Two steel racks run above and below a pinion and spread a table's halves apart. Each rack tends to climb out of mesh, and this part has to stop it. It bolts to the aluminium trestle beside the pinion.

Measure from the pinion's axis and the trestle's face. The rack's flat back is 25 mm from the axis, and the rack occupies 14 to 26 mm out from the face (13 to 25 on the other half). The pinion's hub has a 12.5 mm radius from 1.5 to 13.5 mm out; its teeth reach a 15 mm radius beyond that. A rail carriage passes 28.3 mm from the axis and overhangs the face by 7 mm. At the lower rack, the table plate lies 33 mm from the axis.

Worst push is 910 N, at 30 mm/s, with little lubrication. The same part should serve both racks; 80 a year.

Steel racks slide on this part with little oil, so it is phosphor bronze, milled from bar. The section is a hook. A body 12.5 mm deep sits against the trestle, starting 13.5 mm from the axis, which is 1 mm clear of the pinion's hub. A lip then reaches over the rack's back with 0.04 mm of play, so the teeth stay in mesh without being squeezed.

The lip is 7 mm thick and 30 mm long. With 910 N about 6.8 mm out from its root it sees 6.1 N m over 242 mm³, or 25 MPa. The contact is about 10.5 x 30 mm, so the pressure is near 3 MPa.

A step cut down to 27.5 mm next to the trestle lets the carriage pass. The highest point, 32 mm, clears the table plate when the part is turned over for the lower rack. Two M4 threads take screws from behind the trestle. Its holes are 4.5 mm, so the part can shift 0.25 mm either way, far more than the play. Set it with a 0.04 mm feeler between lip and rack before the screws are tightened.

The part in CadQuery (millimetres):

```python
"""Rack shoe. Lies behind a width rack at the pinion and keeps the teeth in mesh; its origin is on the shaft's axis, in the trestle's face."""

import cadquery as cq


def both(half, middle=0):
    return middle - half, middle + half


def grid(us, vs):
    return [(u, v) for u in us for v in vs]


RUNNING = 0.04
PLATE = 20
WIDTH_TEETH = 28
WIDTH_FACE = (24, 36)
WIDTH_BACK = 11
SHOE_SCREWS = grid(both(10), [18])
SIDEWAYS = "YZ"

back, face = WIDTH_TEETH / 2 + WIDTH_BACK + RUNNING, WIDTH_FACE[0] - PLATE / 2 - 1.5
piece = (
    cq.Workplane(SIDEWAYS)
    .polyline([(0, 13.5), (face, 13.5), (face, back), (face + 12, back), (face + 12, 32), (8, 32), (8, 27.5), (0, 27.5)])
    .close()
    .extrude(15, both=True)
    .copyWorkplane(cq.Workplane("XZ"))
    .pushPoints(SHOE_SCREWS)
    .hole(4, face)
)

result = piece
```
